Each gripper finger needs a facing that stops smooth parts from slipping. The finger's flat aluminium face is 16 mm wide and 101 mm long from the tip upward. At the end of their travel the two bare faces stand 3 mm apart, and there the facings should just touch. From 85 mm above the tip, the finger slides in a slot of the gripper's body, with 0.3 mm to spare on each side.

The jaws press with 75 N each and hold 3 kg between them by friction alone. Parts may be lightly oiled. Worn facings are replaced on site. Quantity: 600 a year.

Friction decides the material. Bare aluminium on smooth steel is too slippery, and many rubbers swell in oil, so I take NBR sheet. At a friction of 0.4 two pads hold 2 × 75 × 0.4 = 60 N, twice the 29 N of a 3 kg part. Oil will lower that, and it needs a test.

The sheet is 1.5 mm thick, half of the 3 mm between the closed faces. The pad is as wide as the finger, 16 mm, and 84 mm long from the tip, so that it ends 1 mm below the gripper's body and no rubber enters the slot. It has 1 mm corner radii so that no sharp corner starts to peel.

It is a plain flat blank, cut by laser without a die and glued on. The adhesive carries only 15 N over 1,340 mm², and a worn pad can be peeled off and replaced.

The part in CadQuery (millimetres):

```python
"""Finger pad. It lies flat: x runs up the finger from its tip, z outward from the finger's face."""

import cadquery as cq

FINGER_HALF = 8
GRIP_PAD_T = 1.5
GRIP_PAD_L = 84

result = (
    cq.Workplane("XY")
    .box(GRIP_PAD_L, 2 * FINGER_HALF, GRIP_PAD_T, centered=(False, True, False))
    .edges("|Z")
    .fillet(1)
)
```
